This is the link between a welding robot's shoulder and elbow, 800 a year. Datum: the shoulder axis at the arm's mid-plane. Fixed cheeks stand 82 mm to each side. At 70 left, a gearbox output drives the arm: 100 pilot, six M8 and three 10 mm pins on a 74 circle, 750 N m peak. At 57 to 70 right, a 125 x 13 bearing carries it. Between them a crank, 22 thick from 21 to 43 right, swings independently and comes out at the back, where its rod runs up parallel to the arm. Two cable rows, 21.5 wide, enter beside it at 38 left and go up to the elbow. The elbow axis is 450 up. A housing 136 wide turns there, 60° up and 47° down from square, on two taper bearings of 47 outside. It hangs 33 kg on the arm, and the rod's force, up to 10.7 kN, comes back along the arm through the elbow. Behind the elbow the housing has a keel, 90 wide, which holds the rod's pin 135 back and 30 up at square, and swings into the arm's back at full reach. The crank's pin lies alike from the shoulder, and the rod's eyes are 54 across and 40 wide. The arm also carries rubber buffers and a limit switch for each end of the elbow's travel. Keep the arm light, since the shoulder motor lifts it. No tool above 15,000 dollars.

The crank and cables have to live inside the arm, so it becomes a hollow casting: A356 poured in sand round one core, with walls mostly 7 to 8 mm thick. A barrel of 80 mm radius surrounds the shoulder. It is slotted at the back for the crank, with a lane beside the slot for the cables.

Above the slot the arm is a closed box, 146 wide and about 100 deep. The full 750 N m gives about 7 MPa there and the 10.7 kN another 3, so pouring and stiffness set the wall.

At the top it flares into a fork. The ears are 140 mm apart inside, 2 mm clear of the housing on each side, and 190 over their machined faces, which gives depth for bearings and seals. The bearing seat at the shoulder is bored 0.05 under 125, so that it keeps its grip when the aluminium warms.

The model, in build123d:

```python
"""Lower arm."""

import math
from collections import namedtuple
from functools import cache
from build123d import *

LOWER_L = 450
DRAFT = math.tan(math.radians(1.5))
STOCK, PRINT, LEAD = 3, 25, 0.5  # machining stock, length of core prints, lead-in chamfers
TIGHT = 0.01
WARM_GRIP = 0.0004  # of its diameter, by which a bearing is tight in aluminium, so that it still grips 35 K warmer
ZERO_D, ZERO_DEPTH = 3, 4  # a pair of holes across each axis, which a two-pin gauge lines up at its zero
PITCH = {3: 0.5, 4: 0.7, 5: 0.8, 6: 1, 8: 1.25, 10: 1.5, 12: 1.75, 16: 2}
FINE = {8: 1, 12: 1, 20: 1.5}  # of switches, sockets and glands
POINT, JIG_POINT = math.tan(math.radians(20)), math.tan(math.radians(31))  # of a 140 and a 118 degree drill
L_ZERO = 20  # the shoulder's zero holes, in the left cheek and the arm's barrel, stand at this angle with the arm upright
RV_X = 70
RV_OUT_D = 100
RV_OUT_PCD = 74
DOWEL_PRESS = 9.98
ARM_X, ARM_WALL, BARREL_R, EAR_IN, EAR_OUT, EAR_FACE, EAR_R = 73, 7, 80, 70, 92, 95, 54
ARM_SIDE = [(0, 0, BARREL_R), (96, 122, -60), (238, 300, -200), (0, LOWER_L, EAR_R), (-24, 335, 40), (-87, 92, -20)]
FLARE = (300, 362)
ARM_DECK = [(-75, 320), (-51, 352), (-39, 398), (6, 403), (80, 376)]  # the floor of the elbow's fork
SLOT_X, SLOT_TOP, ARM_HUB_X = (-5, 45), 138, 54
BUFFER_X = 44
BACK_Y, BACK_BUFFER_X, BACK_BUFFER_Z, BUFFER_WALL = 38, 33, 340, 12
KEEL_WAY_X, KEEL_WAY_Z = 50, 360  # a notch in the arm's back takes the keel at full reach; its lip is round for the harnesses
ROD_SWITCH, KEEL_SWITCH, SWITCH_LUG = (-36, 60, 200), (-68, 57, 354), (11, 26)  # the nuts' seats on two lugs of the arm's back, and the lugs' section
LANE_X, LANE_W, LANE_FROM, LIP_R = -38, 28, 205, 5  # the harnesses' way into the barrel, open from that angle round its underside and back
STEP_Z = 92
RETAINER_PCD = 140
SIDE_PLUG_Z = 383
ROD_W = 40
ELBOW_CAP_D = 98
ELBOW_CAP_PCD = 82
ELBOW_SEAL_X = 72.5


def frame(origin, normal, x_dir):
    return Plane(origin=origin, x_dir=x_dir, z_dir=normal).location


def side(x, y=0, z=0):
    """A face that looks outward along x, on the side of x's sign; its own x runs along y."""
    return frame((x, y, z), (math.copysign(1, x), 0, 0), (0, 1, 0))


def up(z):
    return Pos(0, 0, z)


def polar(r, angle):
    return r * math.cos(math.radians(angle)), r * math.sin(math.radians(angle))


def ring(pcd, count, start=0):
    return [polar(pcd / 2, start + 360 * k / count) for k in range(count)]


def on(face, spots):
    return [face * Pos(x, y) for x, y in spots]


def oblong(x0, x1, y0, y1, r):
    """An outline is a band drawn anticlockwise round circles (x, y, r); r is 0 at a sharp corner, negative in a hollow."""
    return [(x0 + r, y0 + r, r), (x1 - r, y0 + r, r), (x1 - r, y1 - r, r), (x0 + r, y1 - r, r)]


def cornered(points):
    """The outline of an anticlockwise polygon (x, y, corner radius)."""
    circles = []
    for a, b, c in zip(points[-1:] + points[:-1], points, points[1:] + points[:1]):
        u, v = (Vector(*a[:2]) - Vector(*b[:2])).normalized(), (Vector(*c[:2]) - Vector(*b[:2])).normalized()
        turn = v.cross(u).Z
        centre = Vector(*b[:2]) + (u + v) * (b[2] / abs(turn))
        circles.append((centre.X, centre.Y, math.copysign(b[2], turn)))
    return circles


def both_sides(half):
    return half + [(-x, y, r) for x, y, r in half[::-1]]


def arcs(outline, inset=0, least=3):
    """Start, middle, end and radius of each corner of an outline that is moved inward by inset."""
    normals = []
    for (x0, y0, r0), (x1, y1, r1) in zip(outline, outline[1:] + outline[:1]):
        normals.append(math.atan2(y1 - y0, x1 - x0) - math.acos((r0 - r1) / math.hypot(x1 - x0, y1 - y0)))
    corners = []
    for (x, y, r), a, b in zip(outline, normals[-1:] + normals[:-1], normals):
        sweep = (b - a) % math.tau - (math.tau if r < 0 else 0)
        new = 0 if r == 0 else math.copysign(max((r - inset) * math.copysign(1, r), min(least, abs(r))), r)
        shift = (r - inset - new) / math.cos(sweep / 2) if abs(r - inset - new) > 1e-9 else 0
        x, y = x + shift * math.cos(a + sweep / 2), y + shift * math.sin(a + sweep / 2)
        corners.append((*[(x + new * math.cos(a + sweep * t), y + new * math.sin(a + sweep * t)) for t in (0, 0.5, 1)], new))
    return corners


def wire(outline, inset=0):
    corners, edges = arcs(outline, inset), []
    for (start, middle, end, r), following in zip(corners, corners[1:] + corners[:1]):
        edges += [Edge.make_three_point_arc(start, middle, end)] if r else []
        edges.append(Edge.make_line(end, following[0]))
    return Wire(edges)


def prism(outline, z0, z1, at=Location(), inset=0):
    return Solid.extrude(Face(wire(outline, inset)), (0, 0, z1 - z0)).moved(at * up(z0))


def lofted(outline, levels, at=Location(), edge=(0, 0)):
    """A loft through the outline at levels (z, inset), with its lower and upper edge rounded."""
    solid = Solid.make_loft([wire(outline, inset).moved(up(z)) for z, inset in levels], ruled=True)
    for end, r in zip((0, -1), edge):
        if r:
            solid = solid.fillet(r, solid.faces().sort_by(Axis.Z)[end].edges())
    return solid.moved(at)


def drafted(outline, z0, z1, at=Location(), inset=0, edge=0):
    """The outline drawn from z0 to z1, with draft away from z = 0."""
    if z0 < 0 < z1:
        return lofted(outline, [(z, inset + abs(z) * DRAFT) for z in (z0, 0, z1)], at, (edge, edge))
    return lofted(outline, [(z0, inset), (z1, inset + (z1 - z0) * DRAFT)], at, (0, edge))


def chamfered(profile):
    """The (radius, z) points of a half section given as (diameter, z) or (diameter, z, chamfer)."""
    points = []
    for a, b, c in zip(profile[-1:] + profile[:-1], profile, profile[1:] + profile[:1]):
        here = Vector(b[0] / 2, b[1])
        ends = [here + (Vector(n[0] / 2, n[1]) - here).normalized() * b[2] for n in (a, c)] if len(b) > 2 else [here]
        points += [(p.X, p.Y) for p in ends]
    return points


def revolved(profile, at=Location()):
    section = Face(Wire.make_polygon([(r, 0, z) for r, z in chamfered(profile)]))
    return Solid.revolve(section, 360, Axis.Z).moved(at)


def rod(d, z0, z1, at=Location()):
    return Solid.make_cylinder(d / 2, z1 - z0).moved(at * up(z0))


ACROSS = Plane.YZ.location  # outlines in y and z, drawn along x
ALONG = Plane.XZ.location  # outlines in x and z, drawn along -y
Cut = namedtuple("Cut", "kind name places size depth start", defaults=[0])


def cut_shape(cut):
    """kind: drill, blind, ream, dowel, tap, tap through (start: a fine pitch), sink (countersunk to start), bore, seat (start: the rough hole),
    mouth (a hole's lead-in), channel (start: its inner diameter), pocket, slit, face, spot (a face that a flat drill makes)."""
    d, depth = cut.size, cut.depth
    if cut.kind in ("face", "spot"):
        return prism(d, 0, depth) if isinstance(d, list) else rod(d, 0, depth)
    if cut.kind in ("pocket", "slit"):
        return prism(d, -depth, 0)
    if cut.kind == "tap":
        core, floor = d - PITCH[d], depth + 3 * PITCH[d]
        return revolved([(0, 1), (d, 1), (d, -depth), (core, -depth), (core, -floor), (0, -floor - core / 2 * POINT)])
    if cut.kind == "dowel":
        return revolved([(0, 1), (d, 1), (d, -depth), (d - 0.2, -depth), (d - 0.2, -depth - 1), (0, -depth - 1 - (d - 0.2) / 2 * POINT)])
    if cut.kind == "blind":
        return revolved([(0, 1), (d, 1), (d, -depth), (0, -depth - d / 2 * JIG_POINT)])
    if cut.kind == "sink":
        return revolved([(0, 1), (cut.start + 2, 1), (d, (d - cut.start) / 2), (d, -depth), (0, -depth)])
    if cut.kind == "seat":
        return revolved([(0, 0), (d + 2 * LEAD, 0), (d, -LEAD), (d, -depth), (0, -depth)])
    if cut.kind == "mouth":
        return revolved([(0, 0), (d + 2 * LEAD, 0), (d, -LEAD), (0, -LEAD)])
    if cut.kind == "channel":
        return revolved([(cut.start, 0), (d, 0), (d, -depth), (cut.start, -depth)])
    return rod(d, -depth, 0)


def machine(cuts):
    """Takes the features off the part that is being built."""
    for cut in cuts:
        shape = cut_shape(cut)
        add([shape.moved(place) for place in cut.places], mode=Mode.SUBTRACT)


def gripping(d):
    return d - round(WARM_GRIP * d, 2)


def zero_holes(*places):
    return Cut("blind", "zero holes", list(places), ZERO_D, ZERO_DEPTH)


def on_rim(x, r, angle):
    """A face that looks outward on a cylinder about x; the angle rises from the back."""
    return frame((x, *polar(r, angle)), (0, *polar(1, angle)), (1, 0, 0))


CLEAT_HOLES = [(22, 0), (34, 0)]
RV_OUT_BOLTS = ring(RV_OUT_PCD, 6)
RV_OUT_PINS = ring(RV_OUT_PCD, 3, 30)
DECK_WAY = (Vector(0, *ARM_DECK[2]) - Vector(0, *ARM_DECK[1])).normalized()
ARM_BUFFERS = [frame(Vector(way * BUFFER_X, *ARM_DECK[1]) + DECK_WAY * 27, (0, -DECK_WAY.Z, DECK_WAY.Y), (1, 0, 0)) for way in (1, -1)]
ARM_FACE = RV_X + 4
ARM_BACK, ARM_INSIDE = frame((0, BACK_Y, 0), (0, 1, 0), (-1, 0, 0)), frame((0, -50, 110), (0, 1, 0), (1, 0, 0))
BACK_BUFFERS = on(ARM_BACK, [(way * BACK_BUFFER_X, BACK_BUFFER_Z) for way in (1, -1)])  # they catch the elbow housing's keel
LINK_SWITCHES = [side(*ROD_SWITCH), side(*KEEL_SWITCH)]  # rod and keel pass across their faces, however far the buffers give
ARM_GLAND = ARM_BACK * Pos(46, 275, -2)  # for the two switches' leads
ARM_CLEAT, ARM_EARTH = ARM_INSIDE * Pos(LANE_X, 0), ARM_INSIDE * Pos(18, 0)
SIDE_PLUG, RETAINER_SCREWS = side(EAR_OUT, 0, SIDE_PLUG_Z), ring(RETAINER_PCD, 6)
EARS = [side(way * EAR_FACE, 0, LOWER_L) for way in (1, -1)]
ELBOW_CAP_SCREWS = ring(ELBOW_CAP_PCD, 3, -25)
LOWER_ARM_CUTS = [
    Cut("face", "barrel end", [side(-ARM_FACE)], 156, 5),
    Cut("face", "retainer seat", [side(RV_X)], oblong(-STEP_Z, STEP_Z, -STEP_Z, STEP_Z, 10), 9),
    Cut("seat", "reducer pilot", [side(-ARM_FACE)], RV_OUT_D, ARM_FACE - RV_X, 40),
    Cut("tap through", "reducer bolts", on(side(-RV_X), RV_OUT_BOLTS), 8, RV_X - ARM_HUB_X + 1),
    Cut("ream", "reducer pins", on(side(-RV_X), RV_OUT_PINS), DOWEL_PRESS, RV_X - ARM_HUB_X + 1),
    Cut("seat", "bearing seat", [side(RV_X)], gripping(125), 13, 108),
    Cut("bore", "pick-up bore", [Pos(1 - ARM_HUB_X, 0) * ACROSS], 48, ARM_FACE - ARM_HUB_X + 5, 30),  # cut with the bearing's seat, and probed for the pilot's
    Cut("tap", "retainer screws", on(side(RV_X), RETAINER_SCREWS), 4, 10),
    Cut("face", "ear", EARS, 110, 5),
    Cut("seat", "elbow bearing", EARS, 47 - 3 * TIGHT, EAR_FACE - ELBOW_SEAL_X),
    Cut("bore", "seal's shoulder", [ear * up(ELBOW_SEAL_X - EAR_FACE) for ear in EARS], 42, ELBOW_SEAL_X - EAR_IN + 1),
    Cut("tap", "fitting hole", [SIDE_PLUG], 8, 12),
    Cut("tap", "cap screws", [p for ear in EARS for p in on(ear, ELBOW_CAP_SCREWS)], 5, 13),
    Cut("tap through", "buffers", ARM_BUFFERS, 8, 26),
    Cut("face", "way for the rod's eye", [ARM_BACK * Pos(0, 128, -12)], oblong(-SLOT_X[1] - 4, ROD_W / 2 + 8, -33, 33, 8), 19),
    Cut("face", "rear buffer seat", [ARM_BACK], oblong(-KEEL_WAY_X - 1, KEEL_WAY_X + 1, BACK_BUFFER_Z - 16, KEEL_WAY_Z + 45, 10), 11),
    Cut("tap through", "rear buffers", BACK_BUFFERS, 8, BUFFER_WALL + 1),
    *[Cut("spot", "nut seat", [seat], 22, STOCK) for seat in LINK_SWITCHES],
    *[Cut("tap through", "switch", [seat], 12, SWITCH_LUG[0], FINE[12]) for seat in LINK_SWITCHES],
    Cut("face", "gland seat", [ARM_GLAND], 29, STOCK),
    Cut("tap through", "cable gland", [ARM_GLAND], 20, 9, FINE[20]),
    Cut("spot", "earth seat", [ARM_EARTH], 20, STOCK),
    Cut("tap", "cleat and earth", [*on(ARM_CLEAT, CLEAT_HOLES), ARM_EARTH], 5, 10),
    zero_holes(on_rim(-64, BARREL_R, L_ZERO), up(LOWER_L) * on_rim(-(EAR_IN + EAR_OUT) / 2, EAR_R, 0)),
]


def arm_body(wall, edge):
    """The arm's front view, which flares into the fork, cut to its side view."""
    front = cornered(both_sides([(ARM_X, -120, 0), (ARM_X, FLARE[0], 70), (EAR_OUT, FLARE[1], 70), (EAR_OUT, 560, 0)]))
    with BuildPart() as arm:
        add(drafted(front, -110, 110, ALONG, wall))
        add(prism(ARM_SIDE, -120, 120, ACROSS, wall), mode=Mode.INTERSECT)
        fillet([e for e in arm.edges() if abs(e.center().X) > 40 and max(abs((e @ t).Y) for t in (0, 0.5, 1)) > 1], edge)
    return arm.part


def boss(d, z0, z1, at):
    """A round pad that lies across the parting, with draft both ways along its own x."""
    with BuildPart() as pad:
        add(rod(d, z0, z1 + 5))
        add(prism(both_sides([(d, z0 - 1, 0), (d, z1 - d / 2 * DRAFT, 0)])[:2] + [(0, z1 + d / 2 * DRAFT, 0), (-d, z1 - d / 2 * DRAFT, 0), (-d, z0 - 1, 0)], -d, d, ALONG), mode=Mode.INTERSECT)
    return pad.part.moved(at)


@cache
def lower_arm_skin():
    with BuildPart() as fork:
        add(prism(cornered([(*ARM_DECK[0], 0), (*ARM_DECK[1], 15), (*ARM_DECK[2], 8), (*ARM_DECK[3], 45), (*ARM_DECK[4], 0), (80, 560, 0), (-90, 560, 0)]), -100, 100, ACROSS))
        add(lofted(oblong(-EAR_IN, EAR_IN, 250, 600, 0), [(-100, -100 * DRAFT), (0, 0), (100, -100 * DRAFT)], ALONG), mode=Mode.INTERSECT)
        fillet([e for e in fork.edges() if abs(e.center().X) > 40 and e.bounding_box().max.Z < 410], 3)
    with BuildPart() as arm:
        add(arm_body(0, 5))
        add(fork.part, mode=Mode.SUBTRACT)
        add([boss(ELBOW_CAP_D - 2, -12, 2, ear) for ear in EARS])
        add([boss(146, -10, 2, side(way * ARM_FACE)) for way in (1, -1)])
        for x, y, z in (ROD_SWITCH, KEEL_SWITCH):
            add(drafted(oblong(-x - SWITCH_LUG[0], 2 - x, z - SWITCH_LUG[1] / 2, z + SWITCH_LUG[1] / 2, 4), 0, y - BACK_Y + 14, ARM_BACK * up(-3), edge=2))
    return arm.part


@cache
def lower_arm_cores():
    """The hollow of the arm, open at the barrel's ends, at the crank's slot with the harnesses' lane beside it, and under the elbow with the keel's notch."""
    slot = [(0, 0, BARREL_R + PRINT), (60, SLOT_TOP - 6, 5), (0, SLOT_TOP + 1, 0), (0, 9, 0), (-BARREL_R - PRINT - 1, 5, 0)]
    inner_y = BACK_Y - BUFFER_WALL
    with BuildPart() as notch:
        lip = [(5, KEEL_WAY_Z - 25, 8), (inner_y - 1, KEEL_WAY_Z - 25, 8), (inner_y - 1, KEEL_WAY_Z, LIP_R)]
        add(prism(cornered([*lip, (BACK_Y + PRINT, KEEL_WAY_Z + 1, 8), (BACK_Y + PRINT, 412, 8), (5, 414, 8)]), -60, 60, ACROSS))
        add(drafted(oblong(-KEEL_WAY_X, KEEL_WAY_X, 0, LOWER_L, 0), 0, 100, ARM_BACK * up(-BACK_Y)), mode=Mode.INTERSECT)
        fillet([e for e in notch.edges() if abs(e.center().X) > 40], 6)
    with BuildPart() as room:
        front = cornered(both_sides([(ARM_HUB_X, -120, 0), (ARM_HUB_X, 70, 20), (ARM_X - ARM_WALL - 1, 110, 20), (ARM_X - ARM_WALL - 1, 300, 20), (58, 340, 20), (58, 560, 0)]))
        add(drafted(front, -110, 110, ALONG))
        inside = [(0, 0, BARREL_R - ARM_WALL), (96, 122, -60 - ARM_WALL), (20, 300, 11), (inner_y + 20, BACK_BUFFER_Z - 18, -20), (inner_y - 5, 424, 5), (0, 425, 5), (-17, 424, 5),
                  (-42, 380, -20), (-37, 312, 20), (-87, 92, -20 - ARM_WALL)]
        add(prism(inside, -120, 120, ACROSS), mode=Mode.INTERSECT)
        fillet([e for e in room.edges() if abs(e.center().X) > 40 and max(abs((e @ t).Y) for t in (0, 0.5, 1)) > 0.01 and e.center().Z < 330], 3)
        add([prism(oblong(-14, 42, -11, 11, 5), -14, 0, ARM_CLEAT), rod(18, -14, 2, ARM_EARTH)], mode=Mode.SUBTRACT)
        add(boss(112, -25, PRINT, side(ARM_FACE)))
        add(boss(44, -25, PRINT, side(-ARM_FACE)))
        add(notch.part)
        with BuildPart():
            add(prism(slot, -60, 60, ACROSS))
            add(drafted(oblong(SLOT_X[0] - 2, SLOT_X[1] + 2, -150, 200, 0), -120, 120, ALONG), mode=Mode.INTERSECT)
        with BuildPart():
            add(prism(slot, -60, 60, ACROSS))
            add(drafted(oblong(LANE_X - LANE_W / 2 - 1.5, 0, -150, 200, 0), -120, 120, ALONG), mode=Mode.INTERSECT)
            lip_y, lip_z = polar(BARREL_R, LANE_FROM)
            add(prism(cornered([(-120, lip_z - 2, 0), (lip_y + LIP_R, lip_z, LIP_R), (lip_y + LIP_R, 10, 0), (-120, 10, 0)]), -60, 60, ACROSS), mode=Mode.SUBTRACT)
    return [room.part]


with BuildPart() as arm:
    add(lower_arm_skin())
    add(lower_arm_cores(), mode=Mode.SUBTRACT)
    machine(LOWER_ARM_CUTS)

result = arm.part
```
